We need the insulation between a motor coil's side and everything beside it: the steel tooth, the slot's floor and the neighbouring coil, which may belong to another phase of a 220 V winding.

Measure from the motor's axis. The core is 50 mm long and built of 30° segments. Each tooth is 6.3 mm wide; the back of its shoe lies 25.8 mm out, and the slot's floor meets the joint plane to the next segment 33.9 mm out. Moulded insulators carry the same outline on past both core ends. The finished coil comes within 0.28 mm of the joint plane.

The tooth is wound while its segment stands alone, so the wire must have free access; afterwards the coil side has to be shut in. Resin is then poured round it. Class F heat, 720,000 a year.

One sheet that wraps the whole coil side avoids separate slot and phase insulation. I use PET film laminated with aramid paper for class F, 0.2 mm thick in all, cut on a steel-rule die and folded hot.

The section follows the shoe's back, the tooth's flank and the slot's floor. Two flaps stay open for winding and then close along the joint plane. The long one runs from the shoe almost to the floor; the short one comes back from the floor and laps under it by 2.4 mm, so no straight gap faces the next coil. With 0.03 mm of play the long flap takes 0.23 mm of the 0.28 mm available at the tightest wire.

The liner is 53 mm long. Its cuffs stand 1.5 mm past each end of the core and lie on the insulators, which covers the steel's edge.

The model, in build123d:

```python
"""Slot liner."""

import math
from build123d import *

SLOTS = 12
SHEET, SHEETS = 0.5, 100  # in each of the twelve segments
STACK = SHEET * SHEETS
TOOTH_W = 6.3
TIP_BACK = 25.8
SLOT_FLOOR = 33.9
SLOT_R = 0.6
TIP_R = 0.4
LINER_T = 0.2
LINER_CUFF = 1.5
LINER_LAP = 2.8
LINER_PLAY = 0.03


def tan(degrees):
    return math.tan(math.radians(degrees))


def turn(point, degrees):
    """A point of the XY plane, turned about the origin."""
    c, s = math.cos(math.radians(degrees)), math.sin(math.radians(degrees))
    return (point[0] * c - point[1] * s, point[0] * s + point[1] * c, *point[2:])


def rounded_path(corners, closed=False):
    """Lines and arcs through corners, each a place and the radius that rounds it."""
    spots, edges, ends = [Vector(place) for place, _ in corners], [], []
    for k, (spot, (_, radius)) in enumerate(zip(spots, corners)):
        if not radius:
            ends.append((spot, spot))
            continue
        back, ahead = (spots[k - 1] - spot).normalized(), (spots[(k + 1) % len(spots)] - spot).normalized()
        leg = radius / tan(back.get_angle(ahead) / 2)
        ends.append((spot + back * leg, spot + ahead * leg))
    for k, (enter, leave) in enumerate(ends):
        if corners[k][1]:
            edges.append(Edge.make_tangent_arc(enter, spots[k] - enter, leave))
        if closed or k + 1 < len(ends):
            edges.append(Edge.make_line(leave, ends[(k + 1) % len(ends)][0]))
    return Wire(edges)


def outline(corners, plane=Plane.XY):
    """A face on plane, from corners (x, y) or (x, y, radius) that run anticlockwise."""
    return plane * Face(rounded_path([((c[0], c[1], 0), c[2] if len(c) > 2 else 0) for c in corners], closed=True))


def at_joint(along, off=0):
    """A point of a segment's +Y side: so far out along the joint with its neighbour, and so far short of it."""
    return turn((along, -off), 180 / SLOTS)


def floor_corner(inset=0):
    """Where the tooth's flank meets the slot's floor; inset leaves room for the liner."""
    flank, half = TOOTH_W / 2 + inset, math.radians(180 / SLOTS)
    return (SLOT_FLOOR - inset - flank * math.sin(half)) / math.cos(half), flank


def shoe_corner(off, inset=0):
    """The point of the shoe's back that lies so far short of the joint."""
    back = TIP_BACK + inset
    return back, back * tan(180 / SLOTS) - off / math.cos(math.radians(180 / SLOTS))


def liner_face(inset=0):
    """The liner's section: a long flap along the joint, then shoe, flank and floor, and a short flap that laps under the long one."""
    outer, inner = LINER_PLAY + inset, 2 * LINER_PLAY + LINER_T + inset
    return [at_joint(SLOT_FLOOR - TIP_R, outer), (*shoe_corner(outer, inset), TIP_R - inset), (TIP_BACK + inset, TOOTH_W / 2 + inset, TIP_R - inset),
            (*floor_corner(inset), SLOT_R - inset), (*at_joint(SLOT_FLOOR - inset, inner), TIP_R - inset), at_joint(SLOT_FLOOR - LINER_LAP, inner)]


# It wraps one side of a coil against core and neighbour, and its cuffs lap both insulators; the flaps are held open for winding
with BuildPart() as liner:
    extrude(outline(liner_face() + liner_face(LINER_T)[::-1]), amount=STACK / 2 + LINER_CUFF, both=True)

result = liner.part
```
